This cap closes the sensor compartment at the back of a servo motor and seals round a turning shaft stub. Coolant reaches it from all sides.

Datum is the end face of the barrel it sits on, rearward positive. The barrel is 124 across, with a lip 118 across and 6 long that carries an O-ring. Three M4 threads, 12 deep, lie at radius 49 at 90°, 210° and 330°, their mouths 13 ahead of the datum. The shaft is 16 across up to 28, then 12 across up to 59; an encoder needs the last 20 free. The seal for it is 22 outside and 7 wide. Inside, a board 84 across ends at 20.6, and its plugs and leads, at 65° and 160°, reach 33.5.

We need 1,500 a year. Nothing may stand proud of the end face where the encoder mounts.

The encoder's 20 mm of free shaft puts the end face at 39, and the leads at 33.5 set the inside: the floor lies at 34 near the middle and 35 at the rim. That leaves an end wall of 4 to 5 mm. The side wall is about 4, and 3 over the lip.

A gravity die in A356 makes this cup with little machining: the mouth, the seal bore, the screw holes, and two threads. The outside tapers from 124 to 122 so that it leaves the die. A boss 32 across, 9 deep, gives the 7 mm seal a bore and a stop.

The threads lie far down inside, so three columns, tied to the wall, carry long M4 screws from the end face. Counterbores 5 deep take a 4 mm head and a 1 mm bonded seal, which leaves the heads flush.

The end face must hold the encoder's body against turning, and the end wall alone, under 5 mm, is too thin for blind threads. So it has two M3 threads, 6 deep, each in an inside boss 8 across that ends 12 below the end face. They must stay blind, or coolant gets in: drilled 9 deep for the tap's run-out, they leave about 2 mm of floor under the drill's point. At 120° and 300° the bosses keep clear of the plugs and leads at 65° and 160°, and they end 6 mm short of the board.

The threads lie on a 63 circle, which suits a common spring coupling for hollow-shaft encoders of 58 mm. The brief names no encoder, so its hole pattern has to be checked against this one before the die is cut.

The part in FreeCAD (millimetres):

```python
"""Rear cover."""

import math
import FreeCAD as App
import Part
from FreeCAD import Vector

DRAFT = 1.5
LEAD_IN = 0.5
TAP_DRILL = {2.5: 2.05, 3: 2.5, 4: 3.3, 6: 5, 8: 6.8}
CLEARANCE = {2.5: 2.9, 3: 3.4, 4: 4.5, 6: 6.6}
CAST_R = 3
SEAL_W = 7
BARREL_D = 124
LIP_D = 118
LIP_L = 6
BOSS_R = 49
BOSS_W = 12
BOSS_M = 4
COVER_ANGLES = (90, 210, 330)
COVER_L = 39
COVER_END_D = 122
COVER_R = 2
COVER_WALL = 4
COVER_END_WALL = 5
COVER_BOSS_D = 32
COVER_BOSS_L = 9
COVER_SINK_D, COVER_SINK, COLUMN_Z, COLUMN_ROOT = 8, 5, 8, 10.5  # the screws sit flush, on columns tied to the wall
REAR_SEAL_D, REAR_SEAL_STOP_D = 22, 16
ENCODER_CIRCLE, ENCODER_ANGLES, ENCODER_M, ENCODER_THREAD, ENCODER_DRILLED = 63, (120, 300), 3, 6, 9  # blind, to keep coolant out
ENCODER_BOSS_D, ENCODER_BOSS_L = 8, 12  # across at the inner end; length from the end face

DOWN = Vector(0, 0, -1)


def polar(radius, angle, z=0):
    return Vector(radius * math.cos(math.radians(angle)), radius * math.sin(math.radians(angle)), z)


def around(radius, angles, z=0):
    return [polar(radius, angle, z) for angle in angles]


def half_section(*corners):
    """Face of a turned piece from corners (diameter, z); a third number chamfers that corner, a negative one rounds it."""
    points = [Vector(d / 2, 0, z) for d, z, *_ in corners]
    turns = []  # where the outline enters and leaves each corner, and the edge between
    for i, (corner, p) in enumerate(zip(corners, points)):
        if len(corner) < 3:
            turns.append((p, p, None))
            continue
        size = corner[2]
        u = (points[i - 1] - p).normalize()
        v = (points[(i + 1) % len(points)] - p).normalize()
        if size > 0:
            start, end = p + u * size, p + v * size
            edge = Part.LineSegment(start, end).toShape()
        else:
            radius, half = -size, u.getAngle(v) / 2
            setback = radius / math.tan(half)
            start, end = p + u * setback, p + v * setback
            middle = p + (u + v).normalize() * (radius / math.sin(half) - radius)
            edge = Part.Arc(start, middle, end).toShape()
        turns.append((start, end, edge))
    edges = []
    last = turns[-1][1]
    for start, end, edge in turns:
        edges.append(Part.LineSegment(last, start).toShape())
        if edge:
            edges.append(edge)
        last = end
    return Part.Face(Part.Wire(edges))


COVER_FLOOR, COVER_MOUTH_D = COVER_L - COVER_END_WALL, BARREL_D - 2 * COVER_WALL - 0.4
COVER_INSIDE = [(COVER_BOSS_D, COVER_L - COVER_BOSS_L), (COVER_BOSS_D + 1, COVER_FLOOR, -CAST_R), (COVER_END_D - 2 * COVER_WALL, COVER_L - COVER_WALL, -COVER_R)]


def column_outline(z, inset):
    r = BOSS_W / 2 - inset
    root = BOSS_R + COLUMN_ROOT - inset
    arc = Part.Arc(Vector(BOSS_R, r, z), Vector(BOSS_R - r, 0, z), Vector(BOSS_R, -r, z)).toShape()
    corners = [Vector(BOSS_R, -r, z), Vector(root, -r, z), Vector(root, r, z), Vector(BOSS_R, r, z)]
    lines = [Part.LineSegment(a, b).toShape() for a, b in zip(corners, corners[1:])]
    return Part.Wire([arc] + lines)


def cover_columns():
    foot = COVER_L - COVER_WALL + 1
    inset = (foot - COLUMN_Z) * math.tan(math.radians(DRAFT))
    column = Part.makeLoft([column_outline(COLUMN_Z, inset), column_outline(foot, 0)], True, True)
    return [column.rotated(Vector(0, 0, 0), Vector(0, 0, 1), angle) for angle in COVER_ANGLES]


columns = cover_columns()
cover = half_section(
    (BARREL_D, 0, 0.3), (COVER_END_D, COVER_L, -COVER_R), (REAR_SEAL_D, COVER_L, LEAD_IN), (REAR_SEAL_D, COVER_L - SEAL_W),
    (REAR_SEAL_STOP_D, COVER_L - SEAL_W), (REAR_SEAL_STOP_D, COVER_L - COVER_BOSS_L), *COVER_INSIDE,
    (COVER_MOUTH_D, LIP_L + 1), (LIP_D, LIP_L + 1), (LIP_D, 0, LEAD_IN)).revolve(Vector(0, 0, 0), Vector(0, 0, 1), 360)

boss_h = ENCODER_BOSS_L - COVER_WALL + 1  # reaches into the end wall
bosses = [
    Part.makeCone(ENCODER_BOSS_D / 2, ENCODER_BOSS_D / 2 + boss_h * math.tan(math.radians(DRAFT)), boss_h, p)
    for p in around(ENCODER_CIRCLE / 2, ENCODER_ANGLES, COVER_L - ENCODER_BOSS_L)
]
cover = cover.multiFuse(columns + bosses).removeSplitter()

for p in around(BOSS_R, COVER_ANGLES, COVER_L):
    cover = cover.cut(Part.makeCylinder(COVER_SINK_D / 2, COVER_SINK, p, DOWN))
    cover = cover.cut(Part.makeCylinder(CLEARANCE[BOSS_M] / 2, COVER_L, p, DOWN))
for p in around(ENCODER_CIRCLE / 2, ENCODER_ANGLES, COVER_L):
    for d, depth in ((ENCODER_M, ENCODER_THREAD), (TAP_DRILL[ENCODER_M], ENCODER_DRILLED)):
        cover = cover.cut(Part.makeCylinder(d / 2, depth, p, DOWN))

result = cover
Part.show(result)
```
